- The outer wall of a bottle jack's oil tank, standing round a 54 mm pressure cylinder.
- Heights are from the ground. The lower gasket, 69.8 to 76.2 mm in diameter, offers its compressed top at 30.4 mm. The upper gasket, 54 to 60.2 mm, presses down at 168 mm.
- A nut clamps the wall between the two gaskets; its 54 mm skirt reaches 11 mm down through the top opening.
- At least 210 ml of oil must stand between the intake, at 35 mm, and the filler opening. The filler takes a rubber plug for an 8 mm hole, at the back.
- The pump's moving parts come within 41 mm of the axis.
- Hardly any pressure inside; knocks, mud and rain outside.
- 50,000 a year, at low cost.

With almost no pressure to hold, the wall only has to resist knocks and the nut's clamping. I use 1.5 mm DC01, deep drawn from a round blank, which gives wall and shoulder without a seam to leak. Bare DC01 rusts in mud and rain, so the outside is painted.

At 76 mm outside it stands on the lower gasket and clears the pump by 3 mm. Inside it is 73 mm, so the space round the cylinder is 1,895 mm². Over 120 mm of height that holds 227 ml.

The shoulder has a 13 mm radius, large enough to draw without tearing. Facing 0.7 mm off the crown leaves a flat about 2 mm wide for the upper gasket, round a 54.4 mm opening that passes the nut's skirt. The rim is faced too, because the length between the two ends sets the gaskets' squeeze.

The filler hole is pierced after forming, high on the shoulder and 20° above level, so that little oil room is lost.

The model, in FreeCAD:

```python
"""Shell. z = 0 is its lower rim, 30.4 mm above the ground; +Y is the back."""

import math

import FreeCAD as App
import Part
from FreeCAD import Vector

GROOVE_Z = 28
SHELL_D, SHELL_T, SHOULDER_R, NECK_D, SHELL_TOP, SHELL_FACED = 76, 1.5, 13, 54.4, 168, 0.7
FILLER_D, FILLER_ANGLE = 8, 20
LOWER_GASKET_T = 3
SQUEEZE = 0.2
SHELL_Z = GROOVE_Z + LOWER_GASKET_T * (1 - SQUEEZE)
SHELL_L = SHELL_TOP - SHELL_Z
SHELL_CROWN = SHELL_L + SHELL_FACED
FILLER_Y = math.cos(math.radians(FILLER_ANGLE))
FILLER_Z = math.sin(math.radians(FILLER_ANGLE))
FILLER_AXIS = Vector(0, FILLER_Y, FILLER_Z)
FILLER = Vector(
    0,
    SHELL_D / 2 - SHOULDER_R + SHOULDER_R * FILLER_Y,
    SHELL_CROWN - SHOULDER_R + SHOULDER_R * FILLER_Z,
)


def disc(d, z0, z1):
    return Part.makeCylinder(d / 2, z1 - z0, Vector(0, 0, z0))


def shell_cup(d, r, z0, z1):
    body = disc(d, z0, z1)
    top = max(body.Faces, key=lambda f: f.CenterOfMass.z)
    return body.makeFillet(r, top.Edges)


shell = (
    shell_cup(SHELL_D, SHOULDER_R, 0, SHELL_CROWN)
    .cut(shell_cup(SHELL_D - 2 * SHELL_T, SHOULDER_R - SHELL_T, 0, SHELL_CROWN - SHELL_T))
    .cut(disc(NECK_D, 0, SHELL_CROWN))
    .cut(disc(SHELL_D, SHELL_L, SHELL_CROWN + 1))
    .cut(Part.makeCylinder(FILLER_D / 2, 10, FILLER - FILLER_AXIS * 5, FILLER_AXIS))
)

result = shell
Part.show(result)
```
